Below the knee of a walking exoskeleton, this member joins the knee's output to a sliding lower tube. Distances run down from the knee axis: the output is a flat stem 26 mm wide and 14 mm thick, ending at 97 mm, with 6.1 mm cross holes at 66 and 88, and swings in the mouth of a wider case that reaches 51 mm from the axis; a shin support clamps on a 30 mm round from 102 to 132; the 20 mm lower tube has its top anywhere from 145 to 245; and a collar grips a 26 mm round from 276 to the end at 290, with a 3.5 mm pin at 283. It carries 112 N m of fore-and-aft bending at each step and 247 N m if the knee's brake slips, a thin sensor lead must pass down its middle through a 5 mm bush, and 200 are made yearly.

Fork and sleeve are one piece, turned from 7075 bar and then milled, so there is no joint in the most heavily bent length.

The stem enters a slot 14 mm wide that ends at 108 mm. Two M6 screws cross it, threaded in the far prong, with their 6 mm high heads sunk 4 mm into the near one, so that 2 mm stands out. At the foot of the slot the prongs have a section modulus of about 870 mm³, which gives 128 MPa at 112 N m and 283 at brake slip.

A 20 mm bore runs up from the lower end to 120 mm. The lower tube keeps 45 mm of engagement at full length, and at the shortest there is still room above it for slack lead. A 5 mm hole joins bore and slot.

The outside stays 30 mm past the shin clamp and tapers to 26 between 140 and 240 mm, which saves weight. Even the full 112 N m would give only 100 MPa at the thin end.

CAD program (CadQuery, mm):

```python
"""Shank tube. Origin on the knee axis; x forward, y along that axis, z up, so distances down from it are negative."""

import cadquery as cq

RUNNING = 0.04
STEM_WEB = 7
KEY_D = 3.5
SHANK_TOP, SHANK_END, SHANK_D, SHANK_TAPER, SHANK_NECK = -54, -290, 30, (-140, -240), 26
FORK_FLOOR = -108
FORK_BOLTS = (-66, -88)
SHANK_TUBE = 20
SHANK_BORE_TOP = -120
SHANK_BORE_TIP = -116.4
LEAD_HOLE = 5
SHANK_KEY = -7
ALONG_Y = "ZX"  # sketches on it take (z, x)


def shank_tube_blank():
    r, neck, bore = (SHANK_D - RUNNING) / 2, (SHANK_NECK - RUNNING) / 2, SHANK_TUBE / 2
    return (
        cq.Workplane("XZ")
        .polyline([(0, SHANK_BORE_TIP), (bore, SHANK_BORE_TOP), (bore, SHANK_END), (neck - 0.5, SHANK_END),
                   (neck, SHANK_END + 0.5), (neck, SHANK_TAPER[1]), (r, SHANK_TAPER[0]), (r, SHANK_TOP - 2),
                   (r - 2, SHANK_TOP), (0, SHANK_TOP)])
        .close()
        .revolve(360, (0, 0, 0), (0, 1, 0))
    )


bolts = [(z, 0) for z in FORK_BOLTS]
fork = (
    cq.Workplane("XY", origin=(0, 0, FORK_FLOOR))
    .box(2 * SHANK_D, 2 * STEM_WEB, -FORK_FLOOR, centered=(True, True, False))
    .edges("|X and <Z")
    .fillet(4.5)
)
lead_hole = (
    cq.Workplane("XY", origin=(0, 0, SHANK_BORE_TOP))
    .circle(LEAD_HOLE / 2)
    .extrude(FORK_FLOOR - SHANK_BORE_TOP)
)

tube = (
    shank_tube_blank()
    .cut(fork)
    .cut(lead_hole)
    .cut(cq.Workplane(ALONG_Y).pushPoints(bolts).circle(6 / 2).extrude(SHANK_D))
    .cut(cq.Workplane(ALONG_Y).pushPoints(bolts).circle(6.1 / 2).extrude(-SHANK_D))
    .cut(cq.Workplane(ALONG_Y, origin=(0, -11, 0)).pushPoints(bolts).circle(11 / 2).extrude(11 - SHANK_D))
    .cut(cq.Workplane(ALONG_Y).center(SHANK_END - SHANK_KEY, 0).circle(KEY_D / 2).extrude(SHANK_D))  # the collar is pinned here
)

result = tube
```
